This is the lower side skin of a library robot, one per side, 400 a year. Behind it are the battery and motor drivers, so the library's technician takes it off regularly.

Heights are from the floor, y from the robot's centre plane, x from its middle. Formed plastic end covers stop at x = ±265. Their skin stands at y = 290 at the lower rim, 35 mm up, leans in 1°, and rounds over with a 10 mm radius to a flat top at 215 mm. Yours must carry that line on. A fixed plate at 212 mm lies below the top and can be tapped M4 at y = 260. An illuminated wall rises at y = 223; nothing may touch it. Only 72 mm of height is free above the top.

A rubber rubbing strip is pushed onto the lower edge. Visitors' feet push there with 100 N. No screws should show on the side.

The skin is straight between the end covers, so one fold makes it and no forming tool is needed. I use 3 mm 5052 aluminium, laser cut, folded and powder coated. It fills the 3 mm between the fixed plate and the neighbours' top, and bends to the required 10 mm outside radius with 7 mm inside.

The wall leans 1° like its neighbours. The part is 529 mm long, which leaves a 0.5 mm seam at each end. Its top ledge runs in to y = 224, 1 mm short of the lit wall.

Four M4 screws through that ledge, at x = ±75 and ±220, hold everything. They leave the side itself clear, and a short key reaches them in the 72 mm.

The wall hangs from its top. A 100 N push at the lower edge, 170 mm below the bend, gives 17 Nm. A foot is about 100 mm wide, and its push spreads at some 45° on the way up. At an end of the cover it spreads to one side only, so 270 mm of the bend carries it: 17 Nm / 405 mm³ = 42 MPa, where 5052-H32 yields at about 160 MPa. The edge moves 3 to 4 mm in the middle and about 6 mm at an end.

The part in build123d (millimetres):

```python
"""Side cover."""

import math
from build123d import *

BASE_W = 580
SKIRT_Z = 35
SLOT_Z0 = 215
WALL = 3
LOWER_EDGE = 10
DRAFT = 1  # the covers' walls lean in by this angle
SEAM_X, SEAM = 265, 0.5  # the end covers stop at this x, and this gap is left to each
CORE_W = 446
CORE_GAP = 1
SIDE_LEDGE_XS, SIDE_LEDGE_Y = (-220, -75, 75, 220), 260
CLEAR = {3: 3.4, 4: 4.5, 5: 5.5, 6: 6.6, 8: 9, 10: 11}
CUT, UP, DOWN = Mode.SUBTRACT, (0, 0, 1), (0, 0, -1)
REAR = (1, 0, 0)
LEFT = (0, -1, 0)
FOOTED = (Align.CENTER, Align.CENTER, Align.MIN)
LEAN = math.tan(math.radians(DRAFT))


def at(point, z=UP, x=None):
    """A place whose z axis points that way."""
    return Plane(origin=point, z_dir=z, x_dir=x or (REAR if abs(z[0]) < 0.5 else LEFT)).location


def outline(*corners):
    """Adds a closed outline to the sketch; a corner is (x, y) or (x, y, radius)."""
    ends = []
    for before, corner, after in zip(corners[-1:] + corners[:-1], corners, corners[1:] + corners[:1]):
        p = Vector(corner[:2])
        if len(corner) == 2:
            ends.append((p, None, p))
            continue
        a, b = (Vector(before[:2]) - p).normalized(), (Vector(after[:2]) - p).normalized()
        half = math.acos(a.dot(b)) / 2
        run = corner[2] / math.tan(half)
        ends.append((p + a * run, p + (a + b).normalized() * (corner[2] / math.sin(half) - corner[2]), p + b * run))
    edges = []
    for (start, middle, end), following in zip(ends, ends[1:] + ends[:1]):
        if middle is not None:
            edges.append(Edge.make_three_point_arc(start, middle, end))
        if (following[0] - end).length > 1e-6:
            edges.append(Edge.make_line(end, following[0]))
    add(Face(Wire(edges)))


def folded(line, t, r):
    """Adds the section of a bent sheet to the sketch: its middle line, thickness and inside radius."""
    points = [Vector(p) for p in line]
    ways = [(b - a).normalized() for a, b in zip(points, points[1:])]
    sides = {1: [], -1: []}
    for p, a, b in zip(points, ways[:1] + ways, ways + ways[-1:]):
        across, turn = Vector(-a.Y - b.Y, a.X + b.X) / (1 + a.dot(b)), a.cross(b).Z
        for side, corners in sides.items():
            q = p + across * (side * t / 2)
            corners.append((q.X, q.Y) if abs(turn) < 1e-9 else (q.X, q.Y, r if turn * side > 0 else r + t))
    outline(*sides[1], *sides[-1][::-1])


def rods(d, points, way, length, mode=Mode.ADD):
    with Locations(*[at(p, way) for p in points]):
        Cylinder(d / 2, length, align=FOOTED, mode=mode)


def holes(d, points, way, depth):
    rods(d, points, way, depth, CUT)


y0, top = BASE_W / 2 - WALL / 2, SLOT_Z0 - WALL / 2
with BuildPart() as p:
    with BuildSketch(Plane.YZ):
        folded([(y0, SKIRT_Z), (y0 - (top - SKIRT_Z) * LEAN, top), (CORE_W / 2 + CORE_GAP, top)], WALL, LOWER_EDGE - WALL)
    extrude(amount=SEAM_X - SEAM, both=True)
    holes(CLEAR[4], [(x, SIDE_LEDGE_Y, SLOT_Z0) for x in SIDE_LEDGE_XS], DOWN, WALL)

result = p.part
```
